- Front rim of the lid of a wooden tool case. It takes the pull of two latches that draw the lid down.
- Datum: outer face, lower edge (the seam), mid-length. The wall is 560 long; the lid's upper surface is at z 33.
- End walls: three fingers each, 4.9 high and 10 long, at z 0 to 5, 10 to 15 and 20 to 25.
- Top panel: 6 thick, flush with z 33, its edge 4.1 behind the outer face, with corners of 5 mm radius. The panel's edge mustn't be seen.
- Latch keepers: 2.5 mm rivets at x ±212.75 and ±225.25, z 13. Each pair is pulled down with 240 N, or 420 N at worst in damp weather.
- Hands and sleeves rub its upper edge.
- Quantity: 3,000 a year.

Two things shape this wall: the rivets' downward pull and the panel edge to be hidden. I choose 10 mm oak, grain lengthwise, routed.

At worst each rivet bears with 210 N on 2.5 × 10 mm, or 8.4 MPa, with 13 mm of wood between its axis and the seam.

A rebate 6 mm deep leaves a lip 4 mm thick in front of the panel and a ledge 6 mm wide under it for glue. The lip takes a 3 mm radius along the top, so hands meet solid oak and no plies.

The end joints follow a 5 mm pitch. As 33 isn't a multiple of 5, the topmost finger takes what is left and is 8 mm high. The lower outer edge is broken by 0.5 mm.

The model, in OpenSCAD:

```openscad
// Lid front.

$fn = 96;

length = 560;
base_h = 65;
lid_h = 33;
wall = 10;
finger = 5;
glue_line = 0.1;
corner_r = 4;
edge_r = 3;
rim_break = 0.5;
// the plywood top lies flush in a rebate, inside a rounded lip of solid oak
panel_t = 6;
lip = 4;
rebate_r = 5;
rivet_d = 2.5;
latch_x = 219;
rivet_pitch = 12.5;
keeper_z = 78;
keeper_holes = [for (s = [-1, 1], k = [-1, 1]) [s * latch_x + k * rivet_pitch / 2, keeper_z - base_h]];
eps = 0.01;

// Middles of the gaps between a wall's fingers; first is the row of the lowest one.
// The top row takes what is left of the height.
function gap_heights(height, first) =
    let (rows = floor(height / finger))
    concat(
        [for (row = [first : 2 : rows - 1]) (row + 0.5) * finger],
        (rows - first) % 2 != 0 ? [height - finger / 2] : []
    );

// A round post with a chamfered foot and a rounded top.
module corner_post(height, top_r) {
    rotate_extrude()
        polygon(concat(
            [[0, 0], [corner_r - rim_break, 0], [corner_r, rim_break]],
            [for (a = [0 : 360 / $fn : 90])
                [corner_r - top_r + top_r * cos(a), height - top_r + top_r * sin(a)]],
            [[0, height]]
        ));
}

// A wall along x with its outer face on y = 0 and fingers at both ends.
module jointed_board(span, height, first, top_r) {
    difference() {
        // the rounded edges run out square at the inner face
        intersection() {
            hull()
                for (s = [-1, 1], y = [corner_r, 2 * wall])
                    translate([s * (span / 2 - corner_r), y, 0])
                        corner_post(height, top_r);
            translate([-span / 2 - 1, -1, -1])
                cube([span + 2, wall + 1, height + 2]);
        }
        for (s = [-1, 1], z = gap_heights(height, first))
            translate([s * span / 2, wall / 2, z])
                cube([2 * wall, wall + 2 * eps, finger + glue_line], center = true);
    }
}

module lid_wall(span, first) {
    difference() {
        jointed_board(span, lid_h, first, edge_r);
        // rebate
        translate([0, lip + wall, lid_h - panel_t])
            linear_extrude(panel_t + eps)
                offset(r = rebate_r)
                    square([span - 2 * (lip + rebate_r), 2 * (wall - rebate_r)], center = true);
    }
}

difference() {
    lid_wall(length, 0);
    for (p = keeper_holes)
        translate([p[0], -eps, p[1]])
            rotate([-90, 0, 0])
                cylinder(h = wall + 2 * eps, d = rivet_d);
}
```
